- Flat base of a small motorised toy buggy; everything mounts on it. 30,000 a year.
- Datum: x forward from the rear axle, y left from the centre line. Axles lie 7 mm below the top face, at x = 0 and 63.
- Four upright 2 mm walls: lugs 11 long pass through at both axles, y = ±21.5. Their 2 mm screws come from below, 8.5 before and behind each axle.
- Motor brackets, 2 mm thick: tabs at x = 3 to 14, y = 10.5, and x = 3 to 11, y = -16.5; screws from below at x = 0. Lengthwise play of lugs and tabs: 0.1.
- Gear on the rear axle: 26.1 across, 1.6 thick, at y = 17.3 ±0.25.
- 2 mm tapping screws bite here: (15.5, -1.5) and (47.5, -1.5) for the battery holder under the plate, x = 3 to 60; (-16, ±11.5) for the switch on top.
- Two 1.3 mm leads rise at (46, -18.3).
- 32 mm wheels start at y = 31 and y = -34.5, pulleys 18 across at y = -27; their band runs 7.7 above and below the axles.
- Bumper ahead of the wheels; length within x = -40 to 110.
- Carries 1.2 N; may fall off a table.

Every interface is a hole or slot in one plane, so this is a flat plate: 2 mm plywood, cut by laser. Crossed plies resist splitting round slots that lie close together.

The lug slots are 11.1 x 2.2 mm: 0.1 of play lengthwise, where the gear centres are set, and 0.2 across. Screws from below pass through 2.3 mm holes; those that bite in the plate get 1.5 mm pilots.

The gear slot is 27 x 2.8 mm. With 0.25 of side float, the disc keeps 0.35 mm to each edge. That leaves a strip only 1.7 mm wide beside the left lug slot, the weakest place.

At the wheels the plate narrows to 50 mm, which keeps its edge 2 mm inside the pulleys. Ahead of the front wheels it widens to 71 mm as a bumper. Windows lighten the tail, skirts and bumper.

CAD program (CadQuery, mm):

```python
"""Chassis."""

import cadquery as cq

PLY = 2                     # basswood plywood
PLAY = 0.2                  # of a tab in its slot
SNUG = 0.1                  # of the lugs and tabs that set the gears' centres
WHEELBASE = 63
WALL_Y = 21.5               # middle of the walls
AXLES_X = (0, WHEELBASE)
SIDES = (-1, 1)
CLEAR_D = 2.3
PILOT = 1.5                 # pilot holes, 0.75 d
GEAR_Y = 17.3               # middle of the teeth
GEAR_SLOT = (27, 2.8)
MOTOR_L = 25
MOTOR_Y = 9.5
BRACKET_SCREW_X = 0         # at their heels, so that the heads lie behind the holder
BRACKET_TAB_X, SHAFT_TAB, CAP_TAB = 3, 11, 8        # rear end and lengths of their tabs
SHAFT_BRACKET_Y = MOTOR_Y + PLY / 2
CAP_BRACKET_Y = MOTOR_Y - MOTOR_L - PLY / 2
HOLDER_X, HOLDER_Y = WHEELBASE / 2, -1.5            # set over, away from the gear
HOLDER_HOLES, HOLDER_PITCH = 5, 8
HOLDER_SCREWS_X = [HOLDER_X + side * (HOLDER_HOLES - 1) / 2 * HOLDER_PITCH for side in SIDES]
SWITCH_X = -16
SWITCH_SCREW_Y = 11.5
LEAD_HOLE, LEAD_HOLE_D = (46, -18.3), 4         # under the hood
WAIST, FLANK = 25, 35
CHASSIS_EDGE = [(-24, 0), (-24, 5), (-27, 12.5), (-32.5, 14.5), (-32.5, 22), (-25.5, 25.5), (-21.5, FLANK), (-17.5, FLANK), (-17.5, WAIST),
                (18, WAIST), (18, FLANK), (37.5, FLANK), (47.5, WAIST),
                (81, WAIST), (81, FLANK + 0.5), (89, FLANK + 0.5), (95.5, 25.5), (92.5, 20.5), (101.5, 0)]
CHASSIS_WINDOWS = [[(-30, 16.5), (-30, 20.5), (-27, 22), (-24.5, 22), (-24.5, 15)],     # tail loop
                   [(23, WAIST), (23, 30), (36, 30), (41, WAIST)],                      # skirt
                   [(84.5, 25.5), (84.5, 32.5), (87.5, 32.5), (92, 25.5)]]              # bumper loop
BUMPER_WINDOW = [(93, 0), (89, 9), (89, 18), (97.5, 0)]
LUG_W = 11
SLIT_OFFSET = 8.5                           # screws before and behind each lug


chassis = cq.Workplane("XY").polyline(CHASSIS_EDGE).close().extrude(PLY)
for window in (*CHASSIS_WINDOWS, BUMPER_WINDOW):
    chassis = chassis.cut(cq.Workplane("XY").polyline(window).close().extrude(PLY))
chassis = (
    chassis
    .pushPoints([(x, WALL_Y) for x in AXLES_X])
    .rect(LUG_W + SNUG, PLY + PLAY)
    .cutBlind(PLY)
    .pushPoints([(x + side * SLIT_OFFSET, WALL_Y) for x in AXLES_X for side in SIDES])
    .circle(CLEAR_D / 2)
    .cutBlind(PLY)
    .pushPoints([(SWITCH_X, SWITCH_SCREW_Y)])
    .circle(PILOT / 2)
    .cutBlind(PLY)
    .mirror("XZ", union=True)
    .pushPoints([(0, GEAR_Y)])
    .rect(*GEAR_SLOT)
    .cutBlind(PLY)
)
for y, tab in ((SHAFT_BRACKET_Y, SHAFT_TAB), (CAP_BRACKET_Y, CAP_TAB)):
    chassis = (
        chassis
        .pushPoints([(BRACKET_TAB_X + tab / 2, y)])
        .rect(tab + SNUG, PLY + PLAY)
        .cutBlind(PLY)
        .pushPoints([(BRACKET_SCREW_X, y)])
        .circle(CLEAR_D / 2)
        .cutBlind(PLY)
    )
chassis = (
    chassis
    .pushPoints([(x, HOLDER_Y) for x in HOLDER_SCREWS_X])
    .circle(PILOT / 2)
    .cutBlind(PLY)
    .pushPoints([LEAD_HOLE])
    .circle(LEAD_HOLE_D / 2)
    .cutBlind(PLY)
)

result = chassis
```
